This plate is the floor of a small camera drone's body and carries its circuit boards. Take the middle of its four standoff screws as datum, X toward the tail.

Four M3 × 10 screws come up through it at X ±42.5, Y ±9.5, then through a 3 mm cross bar into tapped standoffs. They need at least 4.5 mm of thread there. Boards mount on 20 mm squares (M2) centred at X −20, 0 or 20, or on one 30.5 mm square (M3) centred at X 0. Their bare solder joints face the plate.

At the nose, two upright camera plates press in from above. Each is 1.5 mm thick, with a square-edged tab 4.66 mm long and 1.9 mm high, centred at X −55.5, Y ±10.35. A knock can put 25 N rearward into each tab. The tabs must hold without glue.

Every gram counts, and the shop cannot cut carbon laminate. We need 300 a year.

Bare joints above the plate call for an insulator, and mass rules out anything heavy, so I take 2 mm phenolic laminate, drilled and routed in one set-up. With the 3 mm bar, that leaves 10 − 5 = 5 mm of screw in the standoff.

The standoff screws are 19 mm apart, so a strip 25.5 mm wide leaves 1.65 mm outside each hole. The 30.5 mm board pattern does not fit in that width. Rather than widen the whole strip, I add four ears of 2.8 mm radius, with 1.2 mm round each hole. Eight M2 holes on a 20 mm grid serve all three small board positions, and three 16 by 10 mm windows between them save mass.

The nose is a fork with one tab slot in each prong. The slots are 5.4 by 1.7 mm with round ends, so the tab's four square edges bite 0.04 mm and hold it. A 0.4 mm chamfer on the upper face guides the tab in. Outside each slot 1.55 mm of wall remains below the chamfer.

The model, in FreeCAD:

```python
"""Bottom plate."""

import FreeCAD as App
import Part
from FreeCAD import Vector
from math import atan2, cos, degrees, radians, sin, tan

BAR_PITCH = 85               # between the bars
POST_TRACK = 19              # between the standoffs of one bar
M3_CLEAR = 3.2
M2_CLEAR = 2.2
PLATE_T = 2
CHEEK_T = 1.5
PLATE_W = 25.5
NOSE_X, TAIL_X = -60, 47.5
TAIL_R = 3
FORK_ROOT_X = -46.5
FORK_ROOT_W, FORK_MOUTH_W = 12, 15.5
FORK_R = 2
TAB_X = -55.5
TAB_SLOT_L, TAB_SLOT_W = 5.4, 1.7
SLOT_LEAD = 0.4              # at the mouth where the tab enters
SMALL_STACK = 20             # 20 x 20 board pattern, M2, three places
LARGE_STACK = 30.5           # 30.5 x 30.5 board pattern, M3
EAR_R = 2.8
EAR_BLEND_R = 4
EAR_FLANK_ANGLE = 28         # where the outer flank leaves an ear
BAY_WINDOW_L, BAY_WINDOW_W, BAY_WINDOW_R = 16, 10, 1.5
TAIL_HOLLOW_W, TAIL_HOLLOW = 14, 1
CAMERA_GAP = 19.2            # 19 mm micro camera
CHEEK_X = (CAMERA_GAP + CHEEK_T) / 2
SIDES = (1, -1)


def corners_at(solid, *points):
    """The upright edges of a plate that stand at these points."""
    middles = [Vector(x, y, PLATE_T / 2) for x, y in points]
    return [e for e in solid.Edges if any(e.CenterOfMass.distanceToPoint(m) < 0.01 for m in middles)]


def both_sides(*points):
    """Points and their mirror images across the X axis."""
    return [(x, side * y) for x, y in points for side in SIDES]


def slanted(start, angle, along):
    """The point so far along a line that leaves start at this angle."""
    a = radians(angle)
    return start[0] + along * cos(a), start[1] + along * sin(a)


def half_outline(side):
    """The edges of the plate's outline on one side of the X axis, from the tail hollow to the fork root."""
    def at(x, y):
        return Vector(x, side * y, 0)

    tail = Part.makePolygon([at(TAIL_X, TAIL_HOLLOW_W / 2), at(TAIL_X, PLATE_W / 2), at(*foot), at(*outer)])
    rear_ear = Part.Arc(at(*outer), at(ear[0], ear[1] + EAR_R), at(*inner)).toShape()
    waist = Part.Arc(at(*inner), at(0, PLATE_W / 2), at(-inner[0], inner[1])).toShape()
    front_ear = Part.Arc(at(-inner[0], inner[1]), at(-ear[0], ear[1] + EAR_R), at(-outer[0], outer[1])).toShape()
    nose = Part.makePolygon([at(-outer[0], outer[1]), at(-foot[0], foot[1]), at(NOSE_X, PLATE_W / 2),
                             at(NOSE_X, FORK_MOUTH_W / 2), at(FORK_ROOT_X, FORK_ROOT_W / 2)])
    return [*tail.Edges, rear_ear, waist, front_ear, *nose.Edges]


def tab_slot(x, y):
    """The cutter for a slot with round ends along X."""
    r = TAB_SLOT_W / 2
    c = TAB_SLOT_L / 2 - r
    edges = [
        Part.LineSegment(Vector(x - c, y - r, 0), Vector(x + c, y - r, 0)).toShape(),
        Part.Arc(Vector(x + c, y - r, 0), Vector(x + c + r, y, 0), Vector(x + c, y + r, 0)).toShape(),
        Part.LineSegment(Vector(x + c, y + r, 0), Vector(x - c, y + r, 0)).toShape(),
        Part.Arc(Vector(x - c, y + r, 0), Vector(x - c - r, y, 0), Vector(x - c, y - r, 0)).toShape(),
    ]
    return Part.Face(Part.Wire(edges)).extrude(Vector(0, 0, PLATE_T))


def bay_window(x):
    """The cutter for a window with rounded corners, centred on the X axis."""
    box = Part.makeBox(BAY_WINDOW_L, BAY_WINDOW_W, PLATE_T, Vector(x - BAY_WINDOW_L / 2, -BAY_WINDOW_W / 2, 0))
    corners = both_sides((x - BAY_WINDOW_L / 2, BAY_WINDOW_W / 2), (x + BAY_WINDOW_L / 2, BAY_WINDOW_W / 2))
    return box.makeFillet(BAY_WINDOW_R, corners_at(box, *corners))


def holes(diameter, *points):
    """The cutters for round holes through the plate."""
    return [Part.makeCylinder(diameter / 2, PLATE_T, Vector(x, y, 0)) for x, y in points]


def slot_mouths(plate):
    """The upper edges of the two slots that take the camera plates' tabs."""
    return [e for e in plate.Edges
            if e.CenterOfMass.z > PLATE_T - 0.01
            and abs(e.CenterOfMass.x - TAB_X) < TAB_SLOT_L / 2 + 0.01
            and abs(abs(e.CenterOfMass.y) - CHEEK_X) < TAB_SLOT_W / 2 + 0.01]


ear = (LARGE_STACK / 2, LARGE_STACK / 2)
rise = (LARGE_STACK - PLATE_W) / 2
waist_r = (ear[0] ** 2 + rise ** 2 - EAR_R ** 2) / (2 * (EAR_R + rise))    # the waist touches both ears
inner = slanted(ear, degrees(atan2(waist_r - rise, -ear[0])), EAR_R)
outer = slanted(ear, EAR_FLANK_ANGLE, EAR_R)
foot = (outer[0] + (outer[1] - PLATE_W / 2) * tan(radians(EAR_FLANK_ANGLE)), PLATE_W / 2)

hollow = Part.Arc(Vector(TAIL_X, -TAIL_HOLLOW_W / 2, 0), Vector(TAIL_X - TAIL_HOLLOW, 0, 0),
                  Vector(TAIL_X, TAIL_HOLLOW_W / 2, 0)).toShape()
fork_root = Part.LineSegment(Vector(FORK_ROOT_X, FORK_ROOT_W / 2, 0), Vector(FORK_ROOT_X, -FORK_ROOT_W / 2, 0)).toShape()
blank = Part.Face(Part.Wire([hollow, *half_outline(1), fork_root, *reversed(half_outline(-1))]))
plate = blank.extrude(Vector(0, 0, PLATE_T))

fork_corners = both_sides((NOSE_X, PLATE_W / 2), (NOSE_X, FORK_MOUTH_W / 2), (FORK_ROOT_X, FORK_ROOT_W / 2))
plate = plate.makeFillet(FORK_R, corners_at(plate, *fork_corners))
plate = plate.makeFillet(TAIL_R, corners_at(plate, *both_sides((TAIL_X, PLATE_W / 2))))
plate = plate.makeFillet(EAR_BLEND_R, corners_at(plate, *both_sides(foot, (-foot[0], foot[1]))))

cutters = [tab_slot(x, y) for x, y in both_sides((TAB_X, CHEEK_X))]
cutters += holes(M3_CLEAR, *both_sides((-BAR_PITCH / 2, POST_TRACK / 2), (BAR_PITCH / 2, POST_TRACK / 2)))
cutters += [bay_window(i * SMALL_STACK) for i in (-1, 0, 1)]
cutters += holes(M2_CLEAR, *both_sides(*((i * SMALL_STACK, SMALL_STACK / 2) for i in (-1.5, -0.5, 0.5, 1.5))))
cutters += holes(M3_CLEAR, *both_sides(ear, (-ear[0], ear[1])))
plate = plate.cut(cutters)
plate = plate.makeChamfer(SLOT_LEAD, slot_mouths(plate))

result = plate
Part.show(result)
```
